The shaft joins a drone motor's rotor, bearings and propeller. All heights are from the motor's mounting face.

Two bearings with 4 mm bores: underside of the lower at 0.6 mm, top of the upper at 13 mm. Their inner rings are 5.6 mm across; the outer rings begin at 5.8 mm. A sleeve 4.4 mm long, with a 4.1 mm bore, sits on the shaft between the inner rings and keeps them apart. An M2 x 5 screw with a 0.3 mm washer clamps the inner rings from below, and must still do so when the bearings are slightly narrow. The rotor's bell has a 5 mm bore from 14.2 to 17.6 mm and must not slip at 0.19 N m. The propeller, with a 5.1 mm bore, sits from 17.6 to 24.6 mm, under an M5 lock nut 7 mm high. The mechanic holds the shaft from above with a 2.5 mm hex key.

Thrust is 16 N upward at 32,000 rpm, and propellers strike the ground often. 12,000 a year.

Propeller strikes try to bend this shaft and its journal must run true, so I turn it from stainless 420, harden it, and grind the journal and the bell's seat in one holding.

The journal is 3.995 mm, a sliding fit in the bearings. It ends at 1.1 mm, half a millimetre inside the lower bearing, so the washer always meets the ring first. A land 5.4 mm across and 0.4 mm high rests on the upper inner ring, clear of the outer one. Above it, a 7 mm collar stops the bell. The bell's seat is 5.03 mm, for a press fit.

The upper end is 5 mm, for the M5 nut, and reaches 32 mm. Its hex socket is 2.5 mm deep, in a drilled hole 3.5 mm deep. The M2 hole from below ends at 8.1 mm. The shaft is therefore solid from there up to 28.5 mm, through the first 3.9 mm of the nut, where the pull enters. A 0.08 mm fillet eases the corner between journal and land. Its limit is 0.1 mm, as the corner of a 4 x 9 x 4 mm bearing may be as small as that: a 0.15 mm fillet would be 0.05 mm too big, and such a ring would ride on it and stand off the land. The 0.02 mm in hand is for wear of the grinding wheel's corner.

CAD program (CadQuery, mm):

```python
"""Motor shaft."""

import math

import cadquery as cq

BEARING_BORE = 4
JOURNAL_D = BEARING_BORE - 0.005
TUBE_H = 13
LOW_BEARING_Z = 0.6
SHAFT_Z = LOW_BEARING_Z + 0.5  # short of the face of the narrowest bearings, so that the end screw clamps the inner rings
CEILING_Z = 14.2
SEAT_Z = 17.6
SHAFT_D, SHAFT_TOP, SHAFT_PRESS = 5, 32, 0.03
COLLAR_D, LAND_D, LAND_H, JOURNAL_R = 7, 5.4, 0.4, 0.08  # the fillet is 0.1 at most, the bearing's smallest corner
END_THREAD_L = 5.5
END_HOLE_L = 7
SOCKET_AF, SOCKET_L, HOLLOW_L = 2.5, 2.5, 3.5  # solid where the nut pulls
LEAD_IN = 0.3


def turned(profile):
    """The half section through (radius, z) points, ready to revolve."""
    return cq.Workplane("XZ").polyline(profile).close()


SHAFT_PROFILE = [(JOURNAL_D / 2 - LEAD_IN, SHAFT_Z), (JOURNAL_D / 2, SHAFT_Z + LEAD_IN), (JOURNAL_D / 2, TUBE_H), (LAND_D / 2, TUBE_H),
                 (LAND_D / 2, TUBE_H + LAND_H), (COLLAR_D / 2, TUBE_H + LAND_H), (COLLAR_D / 2, CEILING_Z),
                 ((SHAFT_D + SHAFT_PRESS) / 2, CEILING_Z), ((SHAFT_D + SHAFT_PRESS) / 2, SEAT_Z - LEAD_IN), (SHAFT_D / 2, SEAT_Z),
                 (SHAFT_D / 2, SHAFT_TOP - 0.5), (SHAFT_D / 2 - 0.5, SHAFT_TOP)]

shaft = (
    turned([(0, SHAFT_Z), *SHAFT_PROFILE, (0, SHAFT_TOP)])
    .revolve(360, (0, 0, 0), (0, 1, 0))
    .edges("%CIRCLE")
    .filter(lambda e: abs(e.Center().z - TUBE_H) < 0.01 and e.radius() < LAND_D / 2 - 0.01)
    .fillet(JOURNAL_R)
)
shaft = (
    shaft
    .faces("<Z").workplane().hole(2, END_THREAD_L)  # M2
    .faces("<Z").workplane().hole(1.6, END_HOLE_L)
    .faces(">Z").workplane().hole(SOCKET_AF, HOLLOW_L)
)
socket = (
    cq.Workplane("XY", origin=(0, 0, SHAFT_TOP))
    .polygon(6, (SOCKET_AF + 0.02) / math.cos(math.pi / 6))  # for a 2.5 hex key
    .extrude(-SOCKET_L)
)

result = shaft.cut(socket)
```
